A door on a pressure-test chamber is held by one vertical bolt. This piece ties the door to it. The datum is the bolt's axis, at the height where the bolt leaves its housing.

- The bolt is 10 mm across and reaches 12 mm down. Its axis is 36 mm from the door's inner face. The lock can be set toward or away from the door, but not sideways.
- Two M5 screws come through the door, 20 and 112 mm below the datum, 9 mm nearer the latch post than the bolt.
- The door swings about an axis 224.5 mm from the bolt on the far side, 18 mm outside the inner face. On the way out, the piece must pass a rubber seal that reaches to 17 mm from the bolt's axis.
- If a bottle bursts, the door pulls with 2.8 kN. Bending is allowed, parting is not.
- Wet; 100 a year.

Bending without parting calls for a tough metal, and the wet for stainless: 6 mm 304, laser-cut and bent once into an L. The 120 mm foot takes both screws in its own threads. The upper thread's edge is only 0.5 mm from the bend, which would pull a hole oval, so both are drilled and tapped after bending. The tongue stands out 46 mm, 2 mm under the lock.

The eye is 11 mm in the direction of pull, for little rattle, and 12.5 mm across, to take up errors where the lock can't be set. Beyond it 4.5 mm of metal holds the bolt: in shear that is 2,800 / (2 × 4.5 × 6) = 52 MPa, though it may bend a little.

The foot is weaker. The tongue pulls 15 mm beyond the upper screw, so the foot sees 42 N m on 23 × 6 mm: about 300 MPa, past 304's yield of some 215, before any twist from the 9 mm offset. It will take a set in a full burst, and a test must show that it holds.

The nose narrows by 6 mm on the post's side and has 8 mm corners. With a square nose it would catch the seal as the door swings.

CAD program (CadQuery, mm):

```python
"""Striker. An L: its foot lies on the door's inner face at z = 0, toward -x, and its tongue's top on x = 0. Here x points up, y toward the hinges and z into the chamber; the brief's datum is at (2, 0, 36)."""

import cadquery as cq

PROFILE = 30
SPAN = 250
OUTER = SPAN / 2 + PROFILE
PANE_T = 4
DOOR_R = 2
BOLT_X = 109
DOOR_T = 8
DOOR_INSIDE = DOOR_T + PANE_T - OUTER
HANDLE_Z = 705
HANDLE_HOLES = 92
HANDLE_BOLT_ZS = [HANDLE_Z + s * HANDLE_HOLES / 2 for s in (-1, 1)]
STRIKER_T, STRIKER_BEND, STRIKER_L, STRIKER_SIDES, STRIKER_Z = 6, 9, 120, (-15, 13), 766  # the door's two M5 screws, which also carry its handle, hold it; its sides are measured from the bolt
TONGUE_REACH = 46
TONGUE_ROOT = 16
TONGUE_TAPER = 6
TONGUE_R = 8
LOCK_X = -100
LOCK_Y = -107
LOCK_EYE = (12.5, 11)
STRIKER_TOP = STRIKER_Z + STRIKER_T / 2

STRIKER_TAPS = [(z - STRIKER_TOP, -BOLT_X - LOCK_X) for z in HANDLE_BOLT_ZS]


def striker_plan(start):
    """Along the tongue, from that place. Its nose is tapered, to swing past the seal; its eye is long across the door, where the lock can't be set."""
    left, right = STRIKER_SIDES
    return (
        cq.Workplane("ZY")
        .polyline([(start, left), (TONGUE_ROOT, left), (TONGUE_REACH, left + TONGUE_TAPER), (TONGUE_REACH, right), (start, right)])
        .close()
        .pushPoints([(LOCK_Y - DOOR_INSIDE, 0)])
        .slot2D(*LOCK_EYE, angle=90)
        .extrude(STRIKER_L, both=True)
        .edges("|X and >Z")
        .fillet(TONGUE_R)
    )


t = STRIKER_T
bend = STRIKER_BEND + t
striker = (
    cq.Workplane("XZ")
    .moveTo(-STRIKER_L, 0)
    .lineTo(-bend, 0)
    .tangentArcPoint((0, bend), relative=False)
    .lineTo(0, TONGUE_REACH)
    .lineTo(-t, TONGUE_REACH)
    .lineTo(-t, bend)
    .tangentArcPoint((-bend, t), relative=False)
    .lineTo(-STRIKER_L, t)
    .close()
    .extrude(TONGUE_REACH, both=True)
    .intersect(striker_plan(-t))
    .edges("|Z and <X")
    .fillet(DOOR_R)
    .cut(cq.Workplane("XY").pushPoints(STRIKER_TAPS).circle(5 / 2).extrude(t))
)

result = striker
```
